The side arms of a training machine end in two round lobes, where the crossbars behind them are joined on. Each lobe needs a solid-looking end piece on the outside.

Datum: the lobe's axis, z = 0 on the flat aluminium lid it stands on, z outward.
- The arm's lobe is 76 mm in diameter.
- A recess of 77 mm surrounds the seat. The arm's outer face lies at z = 6.
- On the outer side the recess breaks through the arm's edge, so the piece's flank is seen there and should continue the lobe.
- The lid can be taken off, and the piece should come away with it.

Patients and staff knock against it, and it is wiped with disinfectant. No other load. Four per machine make 1000 a year.

The flank has to carry on the lobe's line, so the diameter is 76 mm. That leaves 0.5 mm all round in the recess. A plain disc is quickest turned from bar, and I choose 6061 to match the lid and take the same powder coat.

It is 12 mm high, so it stands 6 mm proud of the arm. The outer edge has a 2 mm chamfer against knocks. The outer face has a recess 48 mm across and 3 mm deep, with its mouth chamfered by 1 mm.

The foot is flat and has no holes. It offers about 45 cm² for bonding to the lid, for a piece of only some 130 g. The cap then leaves with the lid, and needs no screw of its own.

The model, in FreeCAD:

```python
"""End cap."""

import FreeCAD as App
import Part
from FreeCAD import Vector

CAP_D = 76
CAP_T = 12


def half_section(*points):
    """The section of a round piece, from (radius, z) corners."""
    corners = [Vector(r, 0, z) for r, z in points]
    return Part.Face(Part.makePolygon(corners + corners[:1]))


CAP_RECESS_D, CAP_RECESS = 48, 3


def cap_profile():
    """The rim from the foot up, then the recess from its mouth down."""
    r, recess = CAP_D / 2, CAP_RECESS_D / 2
    return [(r, 0), (r, CAP_T - 2), (r - 2, CAP_T), (recess + 1, CAP_T), (recess, CAP_T - 1), (recess, CAP_T - CAP_RECESS)]


section = half_section((0, 0), *cap_profile(), (0, CAP_T - CAP_RECESS))
cap = section.revolve(Vector(0, 0, 0), Vector(0, 0, 1), 360)

result = cap
Part.show(result)
```
